- Purpose: the shell over a flail rotor. It contains stones and guides cuttings out at the rear.
- Datum: the rotor's axis; forward and up are positive.
- Flail tips run at 170 mm radius and 51 m/s.
- Side plates stand at both ends, 816 mm apart inside, and are welded to the shell.
- A ground roller, 76 mm in diameter, lies at (−157, −163). Cuttings need at least 70 mm to pass above it.
- In front, a pivoting flap slides over the shell's edge. Its inside sweeps at 142 mm radius about (102, −32).
- A 40 mm square crossbar between the side plates needs a flat outer face to lie on.
- Wet grass, stones, abrasion.
- 150 a year.

A rolled shell would follow the flails most closely, but it gives the crossbar no flat seat. I fold one sheet of 3 mm S355 with five bends. The inner faces nearest the flails lie about 191 mm from the axis, which leaves 21 mm to the tips.

At the rear the sheet flares outward over the roller, leaving 81 mm for cuttings. In front a long flat brow comes down past the rotor's axis and takes the crossbar. It ends in a short lip that turns cuttings back under the rotor. The lip's corner is 137 mm from the flap's pivot, so the flap passes with about 5 mm.

The blank is laser-cut, then folded from the lip and the tail inward. Both ends are square, for a straight weld to the side plates.

CAD program (build123d, mm):

```python
"""Hood. x runs across the machine from its centre plane, y forward and z up; the rotor's axis lies at y = 1225, z = 220."""

import math
from build123d import *

BEND_R = {1: 1, 1.5: 2, 2: 2, 3: 3, 4: 5, 5: 6}  # inside radius for each thickness
HEAD_S = 408
BROW = [(1335, 414), (1463, 205)]
HOOD_T, HOOD = 3, [(962, 118), (1031, 225), (1031, 300), (1145, 414), *BROW, (1451, 183)]  # its tail flares over the roller, and leaves 80 for the cuttings to pass; its lip turns them back under the rotor


def folded(t, *faces, r=None):
    """Sheet t thick, folded. Each face lists its sharp corners on the outer skin (the first anticlockwise from outside) and is folded from the
    first earlier face that it shares an edge with. Other shared edges are corner seams, left open for the weld."""
    r, faces = r or BEND_R[t], [[Vector(p) for p in face] for face in faces]
    edges = lambda face: list(zip(face, face[1:] + face[:1]))
    bends = {}
    for k in range(1, len(faces)):
        parent, a, b = next((i, a, b) for i in range(k) for a, b in edges(faces[i]) if a in faces[k] and b in faces[k])
        if (a, b) in edges(faces[k]):
            faces[k].reverse()
        bends[parent, k] = a, b
    normals = [sum((a.cross(b) for a, b in edges(face)), Vector()).normalized() for face in faces]
    outside = lambda i, j, a, b: normals[j].dot((b - a).cross(normals[i])) > 0

    def setback(i, a, b):
        j = next((j for j, face in enumerate(faces) if (b, a) in edges(face)), None)
        if j is None:
            return 0
        slope = math.tan(math.radians(normals[i].get_angle(normals[j])) / 2)
        return (r + t * outside(i, j, a, b)) * slope if (i, j) in bends or (j, i) in bends else t * slope + 0.25

    flats = []
    for i, (face, n) in enumerate(zip(faces, normals)):
        inward, backs = [n.cross(b - a).normalized() for a, b in edges(face)], [setback(i, a, b) for a, b in edges(face)]
        flats.append([p + (inward[k].cross(n) * backs[k - 1] + n.cross(inward[k - 1]) * backs[k]) / inward[k - 1].dot(inward[k].cross(n)) for k, p in enumerate(face)])
    solids = [Solid.extrude(Face(Wire.make_polygon(flat)), n * -t) for flat, n in zip(flats, normals)]
    for (i, j), (a, b) in bends.items():
        along, n = (b - a).normalized(), normals[i]
        (p, q), (u, v) = edges(flats[i])[faces[i].index(a)], edges(flats[j])[faces[j].index(b)]
        p, q = p + along * max(0, (v - p).dot(along)), q + along * min(0, (u - q).dot(along))
        axis = Axis(p - n * (r + t), along) if outside(i, j, a, b) else Axis(p + n * r, -along)
        solids.append(Solid.revolve(Face(Wire.make_polygon([p, q, q - n * t, p - n * t])), n.get_angle(normals[j]), axis))
    return solids[0].fuse(*solids[1:], tol=1e-5).clean()


def ribbon(points, start, end, axis="x"):
    """The faces of a strip that runs through the points and is start to end wide along the axis; the metal lies to the right of its run."""
    at = (lambda w, u, v: (w, u, v)) if axis == "x" else (lambda w, u, v: (u, -w, v))
    start, end = (start, end) if axis == "x" else (-end, -start)
    return [[at(start, *a), at(end, *a), at(end, *b), at(start, *b)] for a, b in zip(points, points[1:])]


with BuildPart() as hood:
    add(folded(HOOD_T, *ribbon(HOOD, -HEAD_S, HEAD_S)))

result = hood.part
```
